The upper half of a hood closes a 26-way servo-drive plug in a dry bay, within 42 x 45 mm and 10 mm above the joint, and opens for repair. Measured back from the plug's front and out or up from its axis, it holds a connector 24.8 x 9.1 mm (4.5 to 12.7 back, only 8.3 mm high from 9.8 back on, with a 21.2 x 7.3 mm nose), a clamp 22 x 7.6 mm (33.5 back, 4.15 up), a spring's heel (22.5 back, 5.74 up) and a 9.5 mm sleeved cable, and meets a lower half with M2 nuts (15.3 back, 12.5 out) and 1.65 mm sockets (21.5 back, 11 out). Two M2.5 screws, 15.63 mm out with 1.9 mm waists 3.8 to 13.5 back, press 5.6 mm flanges on it at 23.8 back, 400 N each shared between the halves, and must stop after withdrawing 7.65 mm; we need 4,000 a year.

The screws' pressure decides whether plastic will do. A 5.6 mm flange round a 2.4 mm bore has 20 mm², so 400 N gives 20 MPa, half of what ABS yields at. Injection-moulded ABS then brings walls, ribs and bosses in one piece.

Walls are mostly 1.4 mm, and 2.4 mm at the shoulder under the flanges. A 1.6 mm rib holds half of a 2.1 mm bore round each screw's waist. Its front face lies about 11.5 mm back, where the 2.5 mm thread stops after 7.65 mm.

Side ribs centre the connector, and flats on the screw bosses, about 0.1 mm behind it, take its push. The rests over connector and clamp stand 0.1 mm clear, so the halves close on their joint. Another rib holds down the spring's heel.

Two 1.5 mm pegs align the halves, and the M2 heads sink 0.4 mm below the surface. The 9.1 mm cable entry squeezes the sleeve by 0.2 mm a side and flares outward, so no sharp edge presses on a bent cable.

The model, in build123d:

```python
"""Plug cover."""

from functools import cache
from build123d import *

CABLE_D = 8.1
SLEEVE_T = 0.7
TAPE_T = 0.5  # braid folded back and wrapped in copper tape
SQUEEZE, BITE = 0.7, 0.2  # a side: a clamp flattens the taped leg and bites into it, by 20% in all
GRIP_R = CABLE_D / 2 + TAPE_T - SQUEEZE - BITE
PLAY, CLOSE, NIP = 0.15, 0.05, 0.04  # of what is laid into a moulding, guided by it or pressed into it
WALL = 1.4
SHUT_DRAFT = 3  # of the hoods' openings, where the core shuts on the cavity
PANEL_DEPTH = 0.3
PEG_D = 1.5
PEG_L = 1.5
RIBBON_NOSE, RIBBON_NOSE_L, RIBBON_BODY, RIBBON_DEPTH = (20.41, 6.5, 1.5, 15), 4.5, (24.8, 9.1), 12.7  # the standard gives the nose's inside
PLUG_DRAFT, PLUG_W, PLUG_H, PLUG_SHOULDER, PLUG_REAR = 1.5, 37.2, 7.2, -23.8, -39
WAIST_W, LOBE, LOBE_R, HUMP_W, HUMP_H, HUMP_RAMP, HUMP_PANEL = 23, (11, 25.2), 3.5, 15, 8.8, (-17.5, -22), (6, 9.5)
PLUG_SCREWS, PLUG_SEAT, NUT_SEAT = [(-15.3, y) for y in (-12.5, 12.5)], 5.2, 5.0
PLUG_PEGS, RIB, RIB_X, KEEPER, SHOULDER_WALL = [(-21.5, y) for y in (-11, 11)], 1.2, -6.9, 1.6, 2.4
ENTRY_D = CABLE_D + 2 * (SLEEVE_T - BITE)  # grips the sleeve
JACK_PITCH, JACK_THREAD, JACK_LEAD, JACK_THREAD_L, JACK_TURNS = 31.26, 2.5, 0.45, 8, 17  # draws back clear of through-tapped posts up to 3 high
JACK_SHANK = 2.2
JACK_FLANGE = (5.6, 0.7)
JACK_TIP = 4.2
JACK_STOP = JACK_TIP - JACK_THREAD_L - JACK_TURNS * JACK_LEAD
JACK_WAIST = 1.9
GRIP_X = PLUG_REAR + LOBE[0] / 2
GRIP_T = 1.0
EARTH_T = 0.5
FINGER_W = 4.2
HEEL = (-22.5, 5.5)


def top_edges(part):
    return part.edges().group_by(Axis.Z)[-1]


def slab(x0, x1, width, height, draft, edge=0.0, corner=0.0):
    """A drafted block on the parting plane of a hood."""
    with BuildPart() as block:
        with BuildSketch():
            with Locations(((x0 + x1) / 2, 0)):
                RectangleRounded(abs(x1 - x0), width, corner) if corner else Rectangle(abs(x1 - x0), width)
        extrude(amount=height, taper=draft)
        if edge:
            fillet(top_edges(block), edge)
    return block.part


def posts(places, d, z0, z1, draft):
    """Round bosses, pegs or cores, d across at z0 and narrowing toward z1."""
    with BuildPart() as pins:
        with BuildSketch(Plane.XY.offset(z0)):
            with Locations(places):
                Circle(d / 2)
        extrude(amount=z1 - z0, taper=draft)
    return pins.part


def channels(pitch, d, x0, x1):
    """Bores for a pair of locking screws, along the parting plane."""
    with BuildPart() as bores:
        with BuildSketch(Plane.YZ.offset(x0)):
            with GridLocations(pitch, 0, 2, 1):
                Circle(d / 2)
        extrude(amount=x1 - x0)
    return bores.part


def seats(pitch, d, x0, x1):
    """A hood half's share of two round pads, which take the draft off a face that a locking screw clamps."""
    with BuildPart() as pads:
        add(channels(pitch, d, x0, x1))
        split(bisect_by=Plane.XY)
    return pads.part


def ribs(x, pitch, size, ceiling, top):
    """A rib that hangs from a hood's ceiling down to top, or two that lie pitch apart."""
    with BuildPart() as rib:
        with BuildSketch(Plane.XY.offset(ceiling)):
            with Locations((x, 0)), GridLocations(0, pitch, 1, 2 if pitch else 1):
                Rectangle(*size)
        extrude(amount=top - ceiling, taper=0.6)
    return rib.part


def plug_neck(inset):
    """The waist, the lobes round the clamp and the hump over the cable: their outside, or with inset the room in them."""
    with BuildPart() as neck:
        with BuildSketch() as plan:
            with Locations((GRIP_X, 0)):
                RectangleRounded(LOBE[0] - 2 * inset, LOBE[1] - 2 * inset, LOBE_R - inset)
                Rectangle(HUMP_RAMP[0] - GRIP_X, WAIST_W - 2 * inset, align=(Align.MIN, Align.CENTER))
            fillet(plan.vertices().filter_by_position(Axis.X, GRIP_X + LOBE[0] / 2 - LOBE_R + 0.1, PLUG_SHOULDER), 1 + inset)
        extrude(amount=PLUG_H - inset, taper=PLUG_DRAFT)
        fillet(top_edges(neck).filter_by_position(Axis.X, PLUG_REAR, HUMP_RAMP[0] - 1), 1.6 - inset)
    with BuildPart() as hump:
        add(slab(PLUG_REAR + inset, HUMP_RAMP[0] + 2, HUMP_W - 2 * inset, HUMP_H - inset, PLUG_DRAFT, edge=2 - inset))
        ramp = Plane((HUMP_RAMP[0], 0, PLUG_H - inset), z_dir=(HUMP_H - PLUG_H, 0, HUMP_RAMP[0] - HUMP_RAMP[1]))
        split(bisect_by=ramp, keep=Keep.BOTTOM)
    return [neck.part, hump.part]


@cache
def plug_form(base):
    """The outside of a plug hood half, with pockets for nuts in the base and for screw heads in the cover."""
    with BuildPart() as form:
        add(slab(PLUG_SHOULDER, 0, PLUG_W, PLUG_H, PLUG_DRAFT, edge=0.5))
        add(plug_neck(0))
        add(seats(JACK_PITCH, JACK_FLANGE[0], PLUG_SHOULDER, PLUG_SHOULDER + 1))  # under the jackscrews' heads
        with BuildSketch(Plane.XY.offset(HUMP_H)):
            with Locations((GRIP_X, 0)):
                RectangleRounded(*HUMP_PANEL, 0.8)
        extrude(amount=-PANEL_DEPTH, taper=20, mode=Mode.SUBTRACT)
        with BuildSketch(Plane.XY.offset(PLUG_H)):
            with Locations(PLUG_SCREWS):
                RegularPolygon(2.03, 6, major_radius=False) if base else Circle(2.3)
        extrude(amount=(NUT_SEAT if base else PLUG_SEAT) - PLUG_H, taper=0.6, mode=Mode.SUBTRACT)
    return form.part


@cache
def plug_room(base):
    """The room in a plug hood half. It runs out through the openings and ends in leaning faces, on which the mould shuts."""
    ceiling, vault, face, play = PLUG_H - WALL, HUMP_H - WALL, -RIBBON_NOSE_L + PLAY, 0 if base else 2 * CLOSE
    with BuildPart() as room:
        add(slab(PLUG_SHOULDER + SHOULDER_WALL, face, PLUG_W - 2 * WALL, ceiling, PLUG_DRAFT, edge=0.4))
        add(plug_neck(WALL))
        add(posts(PLUG_SCREWS, 7, ceiling, RIBBON_BODY[1] / 2 - 0.25, PLUG_DRAFT), mode=Mode.SUBTRACT)  # pads under the screws' pockets
        fillet(room.edges().filter_by(GeomType.CIRCLE).filter_by(lambda e: abs(e.radius - 3.5) < 0.01), 0.4)
        add(posts(PLUG_SCREWS, 5.1, ceiling, 0, 1), mode=Mode.SUBTRACT)
        with BuildSketch(Plane.XY.offset(ceiling)):  # flats on the bosses take the insulator's thrust
            with Locations((-RIBBON_DEPTH - 0.05, 0)), GridLocations(0, RIBBON_BODY[0] - 2.2, 1, 2):
                Rectangle(2, 2.4, align=(Align.MAX, Align.CENTER))
        extrude(amount=-ceiling, taper=0.6, mode=Mode.SUBTRACT)
        add(posts(PLUG_PEGS, 3.8, ceiling, 0, PLUG_DRAFT), mode=Mode.SUBTRACT)
        for x, thickness in ((RIB_X, RIB), (JACK_STOP - KEEPER / 2, KEEPER)):  # ribs that centre the plug; the rear pair keeps the jackscrews
            add(ribs(x, RIBBON_BODY[0] + PLAY + 6, (thickness, 6), ceiling, 0), mode=Mode.SUBTRACT)
        add(ribs(RIB_X, RIBBON_BODY[0] - 4, (RIB, 5), ceiling, RIBBON_BODY[1] / 2 + play), mode=Mode.SUBTRACT)  # rests for the shell
        add(ribs(GRIP_X, 0, (RIB, 2 * FINGER_W), vault, GRIP_R + (GRIP_T if base else EARTH_T) + play), mode=Mode.SUBTRACT)  # rest for the clamp
        if not base:  # bears on the heel of the earth plate's finger
            add(ribs(HEEL[0], 0, (RIB, 2 * FINGER_W), vault, HEEL[1] + EARTH_T / 2 - NIP), mode=Mode.SUBTRACT)
        add(slab(face + RIB, 2, PLUG_W + 2, ceiling, SHUT_DRAFT))  # under the lip over the nose
        add(slab(face - 1, 0, RIBBON_NOSE[0] + 1.6, RIBBON_NOSE[1] / 2 + 0.7, PLUG_DRAFT))
        with BuildSketch(Plane.YZ.offset(PLUG_REAR + WALL / 2)) as entry:  # cable entry, flared outward
            Circle(ENTRY_D / 2)
        extrude(amount=WALL)
        extrude(entry.sketch, amount=-WALL, taper=-30)
        add(slab(PLUG_REAR - 0.5, 3, PLUG_W + 4, HUMP_H, SHUT_DRAFT), mode=Mode.INTERSECT)
    return room.part


base = False

with BuildPart() as half:
    add(plug_form(base))
    add(plug_room(base), mode=Mode.SUBTRACT)
    add(channels(JACK_PITCH, JACK_SHANK + 0.2, PLUG_SHOULDER, JACK_STOP - KEEPER), mode=Mode.SUBTRACT)
    add(channels(JACK_PITCH, JACK_WAIST + 0.2, JACK_STOP - KEEPER, JACK_STOP), mode=Mode.SUBTRACT)
    add(channels(JACK_PITCH, JACK_THREAD + 0.3, JACK_STOP, 0), mode=Mode.SUBTRACT)
    add(posts(PLUG_SCREWS, 2.4, 0, PLUG_SEAT, 1), mode=Mode.SUBTRACT)
    if base:
        add(posts(PLUG_PEGS, PEG_D + PLAY, 0, PEG_L + 0.3, PLUG_DRAFT), mode=Mode.SUBTRACT)
    else:
        add(posts(PLUG_PEGS, PEG_D, 0, -PEG_L, PLUG_DRAFT))

result = half.part
```
